Fifty a year are needed of the link between a robot's elbow and its wrist. It fits into a socket at each end, and the socket mouths face each other 277 mm apart. Both sockets are 84 mm outside, with a 70 mm bore 12 deep, eight radial M3 screws 4 mm inside the mouth, and a notch for a 3 mm radial pin centred 3 mm inside; the two notches are in line. A 20 mm wide hose strap with a 72 mm bore grips the link 146 from the elbow's mouth. Cables with their plugs are threaded through it. The elbow's drive can put 204 N m of bending into the link, and its brake 270 when it stops the moving arm; the outside must be smooth and closed against carton dust.

The strap wants 72 mm in the middle and the sockets are 84 outside, so the link is a waisted tube whose ends run flush into its neighbours. That double curve, hollow inside, is sand cast in A356 round one core.

The core follows the waist and leaves a 5 mm wall. Toward each end it narrows to 60, so there is still metal inside the turned-down spigots. These are 69.92 in diameter, 0.08 under the bore, and 11.5 long, so the shoulder seats before the end touches the socket's floor.

The spigot is the weakest section. At 69.92 by 60 it has 15,400 mm³, and the brake's 270 N m gives 18 MPa, or about 20 with the eight M3 holes taken off.

Both spigots are milled after casting, and their holes are drilled in a jig. The two pin holes lie in one line, which sets elbow and wrist square without adjustment.

The part in build123d (millimetres):

```python
"""Forearm tube."""

from types import SimpleNamespace as Sizes
from build123d import *

POINT = 0.3  # height of a 118 degree drill point over its diameter
WIDE_SLIP = 0.08
FOREARM = 411.5
WRIST_STEP = 106
SEAM_GAP = 0.5
LARGE = Sizes(
    name="Large", d=120, wall=5, length=150, port_z=66, blend=8, rim=(111, 21), band_top=(121, 15), crown=111, badge=84, bevel=7, cap_pillar=15,
    screw=4, ring=4, ring_circle=109, ring_bore=90, roller=(70, 85, 100, 13), relief=92, neck=80, nut=82, hub_bore=64,
    spigot=100, spigot_depth=16, recess=(74, 10), gear=25, spline=(63, 85, 10), spline_circle=75, spline_screw=20,
    boss=44, boss_circle=34, boss_screw=6, boss_length=20, boss_dowel=16, web=(36, 47), pilot=66, floor=5, case=100, case_circle=92.5, mount_screw=60,
    stator=(52, 85, 38), shaft=30, shaft_bore=21, bearing=42, tube=(18, 20), wheel=27, pillar_radius=48, flat=45, bundle=4.6,
    nose=26, nose_clip=(24.9, 1.2), bore_clip=(43.2, 1.5), tube_hub=(24, 2, 49), tube_bearing=27, tube_seal=(26, 4), clutch_newtons=175,
    rated=125, peak=204, speed=180, watts=530, amps=11, bus_amps=11, phases="WVUWVU")
SMALL = Sizes(
    name="Small", d=88, wall=4, length=114, port_z=48, blend=5, rim=(79, 24), band_top=(86, 19), crown=83, badge=59, bevel=4, cap_pillar=12,
    screw=3, ring=3, ring_circle=77, ring_bore=61, roller=(50, 59, 66, 8), relief=62, neck=55, nut=58, hub_bore=45,
    spigot=70, spigot_depth=12, recess=(48, 7), gear=17, spline=(44, 60, 6.5), spline_circle=54, spline_screw=12,
    boss=31, boss_circle=23, boss_screw=4, boss_length=12, boss_dowel=12, web=(25, 32), pilot=46, floor=9, case=64, case_circle=57, mount_screw=40,
    stator=(31, 50, 18), shaft=20, shaft_bore=13, bearing=32, tube=(10, 12), wheel=20, pillar_radius=34, flat=32, bundle=3.5,
    nose=17, nose_clip=(16.2, 1), bore_clip=(33, 1.5), tube_hub=(15, 1.5, 34), tube_bearing=18, tube_seal=(16, 3), clutch_newtons=60,
    rated=24, peak=54, speed=225, watts=150, amps=2.8, bus_amps=4, phases="WWVVUU")
SEAL_WIDTH = 4
CARRIER_THICK, CARRIER_PILOT, PILLAR, BOARD_THICK = 6, 3, 20, 1.6
SEAM_SCREWS = 8
LINK_EYE = 2.2
for j in (LARGE, SMALL):
    j.seam = j.ring + SEAM_GAP
    j.motor_z = j.web[1] + j.floor
    j.front_z = j.web[0] + SEAL_WIDTH + 2
    j.stator_z = j.motor_z + 1
    j.rear_z = j.stator_z + j.stator[2] + 1
    j.case_end = j.rear_z + CARRIER_PILOT
    j.deck = j.case_end + CARRIER_THICK
    j.board_z = j.deck + PILLAR
    j.board_radius = j.pillar_radius + 4
    j.spline_z = j.web[0] - j.spline[2]
    j.nose_z = j.spline_z - 6
    j.cam_z = (j.nose_z + 3, j.web[0] - 0.5)
    j.sleeve, j.clutch = j.shaft + 5, j.shaft + 12
    j.board_top = j.board_z + BOARD_THICK
    j.eye_y = j.bundle / 2 + LINK_EYE / 2 + 0.7
WRIST_PORT = Sizes(d=84, spigot=70, depth=12, screw=3, length=10, screw_z=4, band=9, x=WRIST_STEP - SMALL.port_z - SMALL.seam)
PEG = (3, 8)
PEG_Z = 3
BEND_REACH = 80
FOREARM_TUBE = Sizes(ends=(WRIST_PORT, WRIST_PORT), length=FOREARM - BEND_REACH - WRIST_PORT.x, waist=72, waist_z=138, bores=(60, 60))
TUBE_WALL, TUBE_FLARE = 5, 30  # cored
FLIP = Rot(180, 0, 0)
CUT = Mode.SUBTRACT


def radial(r, z, *angles):
    """Places on a cylinder, looking outward."""
    return [Rot(0, 0, a) * Pos(r, 0, z) * Rot(0, 90, 0) for a in angles]


def half_section(points, edge=0.4):
    """The sketch of a turned piece from (diameter, z). Square outside corners are broken by edge, or by a third number."""
    corners = [Vector(p[0] / 2, p[1]) for p in points]
    sense = sum(a.cross(b).Z for a, b in zip(corners, corners[1:] + corners[:1]))
    outline = []
    for k, here in enumerate(corners):
        back, on = corners[k - 1] - here, corners[(k + 1) % len(corners)] - here
        size = points[k][2] if len(points[k]) > 2 else edge
        square = abs(back.dot(on)) < 1e-6 and on.cross(back).Z * sense > 0 and here.X > 0
        if size and square and min(back.length, on.length) > 2.2 * size:
            outline += [here + back.normalized() * size, here + on.normalized() * size]
        else:
            outline.append(here)
    return Plane.XZ * Face(Wire.make_polygon(outline))


def turned(points, edge=0.4, mode=Mode.ADD):
    """Revolves a half section about z, at each current place."""
    add(Solid.revolve(half_section(points, edge), 360, Axis.Z), mode=mode)


def ring(bore, d, z0, z1, edge=0, mode=Mode.ADD):
    turned([(bore, z0), (d, z0), (d, z1), (bore, z1)], edge, mode)


def drilled(places, d, depth, blind=False):
    """Plain holes; a blind one ends in the drill's point."""
    with Locations(*places):
        turned([(0, 0.5), (d, 0.5), (d, -depth), (0, -depth - blind * POINT * d)], 0, CUT)


def seam_places(s, r):
    return radial(r, s.screw_z, *[360 * (k + 0.5) / SEAM_SCREWS for k in range(SEAM_SCREWS)])


def tube_sockets(tube):
    """Where the two sockets lie that a link tube enters."""
    return FLIP, Pos(0, 0, tube.length)


def link_skin(tube, wall=0):
    (a, b), waist = (s.d / 2 - wall for s in tube.ends), (tube.waist / 2 - wall, tube.waist_z)
    with BuildPart() as skin:
        with BuildSketch(Plane.XZ):
            with BuildLine():
                TangentArc(waist, (a, 0), tangent=(0, -1))
                TangentArc(waist, (b, tube.length), tangent=(0, 1))
                Polyline((a, 0), (0, 0), (0, tube.length), (b, tube.length))
            make_face()
        revolve(axis=Axis.Z)
    return skin.part


def link_room(tube):
    """The core follows the waist, and narrows into each spigot."""
    with BuildPart() as room:
        add(link_skin(tube, TUBE_WALL))
        for place, s, bore in zip(tube_sockets(tube), tube.ends, tube.bores):
            with Locations(place):
                turned([(bore, 1), (s.d, 1), (s.d, -TUBE_FLARE), (bore, -3)], 0, CUT)
                ring(0, bore, -3, s.depth)
    return room.part


tube = FOREARM_TUBE

with BuildPart() as link:
    add(link_skin(tube))
    for place, s in zip(tube_sockets(tube), tube.ends):
        with Locations(place):
            turned([(0, 0), (s.spigot - WIDE_SLIP, 0, 0), (s.spigot - WIDE_SLIP, s.depth - 0.5), (0, s.depth - 0.5)], 0.8)
        drilled([place * p for p in seam_places(s, s.spigot / 2)], s.screw, 12)
        drilled([place * p for p in radial(s.spigot / 2, PEG_Z, 0)], PEG[0], 12)
    add(link_room(tube), mode=CUT)

result = link.part
```
